Design the driver that links a small steering servo to its overload clutch. Take the base of the servo's spline as z = 0, up along the shaft.

The spline has 15 teeth, is 3.9 mm across and 2.9 mm tall. An M2 × 4 screw with a 4 mm head enters the shaft's end. A fixed collar ends 0.2 mm below z = 0, and the surrounding bore has at least 8.1 mm radius.

The clutch ring, 7.6 mm in radius and 5 mm high, must rest at z = 1.1. Inside it is a diamond opening that reaches 7.1 mm from the axis along x; its sides pass 5 mm from the axis. A slot 2.5 mm wide runs along y to 6.7 mm from the axis. The ring must slide a little in that direction as it slips, at about 0.27 N m and perhaps up to 0.44. Dry indoor use; 10,000 a year.

One piece has to carry the ring, turn it and let it slide. A round floor, 7.6 mm in radius and 1.1 mm thick, carries it at the right height and clears the bore by at least 0.5 mm. A bar 2.4 mm wide and 13 mm long reaches into both ends of the slot, with 0.2 mm of end room on each side.

At 0.27 N m the bar's ends push with about 270/(2 × 6) = 23 N each. Where the bar leaves the 6.6 mm hub, the 2.8 mm of it above the floor sees about 23 MPa, and 37 MPa at 0.44 N m. Acetal stands that and slides well, so I mould it, with the spline in the core.

The spline pocket is 2.9 mm deep under a 1 mm roof. The screw passes this roof through a 2.3 mm hole and clamps it to the shaft.

The model, in FreeCAD:

```python
"""Clutch horn. Its floor carries the clutch ring, and its bar turns it. z = 0 is its top."""

from math import cos, radians, sin
import FreeCAD as App
import Part
from FreeCAD import Vector

SEAM = 0.1  # half the room at each end of the bar
CLEAR_D = 2.3
SPLINE_D, SPLINE_TEETH, SPLINE_FROM, SPLINE_TOP = 3.9, 15, 11.6, 14.5
HORN_R, HORN_FLOOR, HORN_TOP, HORN_BAR = 7.6, 1.1, 15.5, 2.4
CLUTCH_R = 7.6
CLUTCH_WALL = 0.9
JOURNAL_D = 6.6


def spline(more, z):
    points = []
    for k in range(2 * SPLINE_TEETH):
        a = radians(k * 180 / SPLINE_TEETH)
        r = SPLINE_D / 2 + more - 0.25 * (k % 2)
        points.append(Vector(r * cos(a), r * sin(a), z))
    return Part.Face(Part.makePolygon(points + points[:1]))


height = HORN_TOP - SPLINE_FROM
base = Vector(0, 0, -height)
bar_length = 2 * (CLUTCH_R - CLUTCH_WALL - 2 * SEAM)

floor = Part.makeCylinder(HORN_R, HORN_FLOOR, base)
journal = Part.makeCylinder(JOURNAL_D / 2, height, base)
bar = Part.makeBox(HORN_BAR, bar_length, height, Vector(-HORN_BAR / 2, -bar_length / 2, -height))
horn = floor.multiFuse([journal, bar]).removeSplitter()

horn = horn.cut(spline(-0.02, SPLINE_TOP - HORN_TOP).extrude(Vector(0, 0, SPLINE_FROM - SPLINE_TOP)))
horn = horn.cut(Part.makeCylinder(CLEAR_D / 2, height, base))

result = horn.removeSplitter()
Part.show(result)
```
